A truck's mast is tilted by two hydraulic cylinders, and this piece holds the outer end of the 25 mm pin at the rear of each; a chassis cheek holds the inner end. From the pin's axis, the chassis wall that must carry the piece is 30.3 mm behind, and the cylinder's 60 mm barrel begins 30 mm ahead; the cylinder's eye needs at least 1 mm of side clearance, and a cover stands 43 mm outside the eye. The cylinder pulls straight away from the wall with up to 22.5 kN, of which 53% reaches this piece, and 300 pieces are needed a year.

The share of the pull is 0.53 x 22.5 = 11.9 kN. It runs straight out from the wall, so a flat plate in line with it, welded on edge to the wall, is enough. I laser cut it from 12.7 mm S355.

The plate is 52 mm high. Beside the 25 mm hole that leaves 27 x 12.7 = 343 mm², which carries 35 MPa. The pin presses on its hole with 11,900 / (25 x 12.7) = 37 MPa.

The end lies 25 mm ahead of the pin's axis, which keeps it 5 mm short of the barrel. Its corners have a 22 mm radius. The hole is reamed in line with the cheek's after welding, because the pin has to pass through both. The laser therefore cuts it at 24 mm; the model shows it reamed to 25 mm.

The model, in FreeCAD:

```python
"""Tilt lug. x runs across the truck from the plate's middle, y forward and z up from the floor; the pin's axis lies at y = 1056, z = 700."""

import FreeCAD as App
import Part
from FreeCAD import Vector

T_WALL = 12.7
FRONT_Y = 1013
FRONT_FACE = FRONT_Y + T_WALL
PIN_D = 25
TILT_Z = 700
TILT_ANCHOR_Y = 1056


def make_tilt_lug():
    end_y = TILT_ANCHOR_Y + 25
    lug = Part.makeBox(T_WALL, end_y - FRONT_FACE, 52, Vector(-T_WALL / 2, FRONT_FACE, TILT_Z - 26))
    corners = [e for e in lug.Edges if abs(e.CenterOfMass.x) < 0.01 and abs(e.CenterOfMass.y - end_y) < 0.01]
    lug = lug.makeFillet(22, corners)
    pin_hole = Part.makeCylinder(PIN_D / 2, T_WALL + 2, Vector(-T_WALL / 2 - 1, TILT_ANCHOR_Y, TILT_Z), Vector(1, 0, 0))
    return lug.cut(pin_hole)


result = make_tilt_lug()
Part.show(result)
```
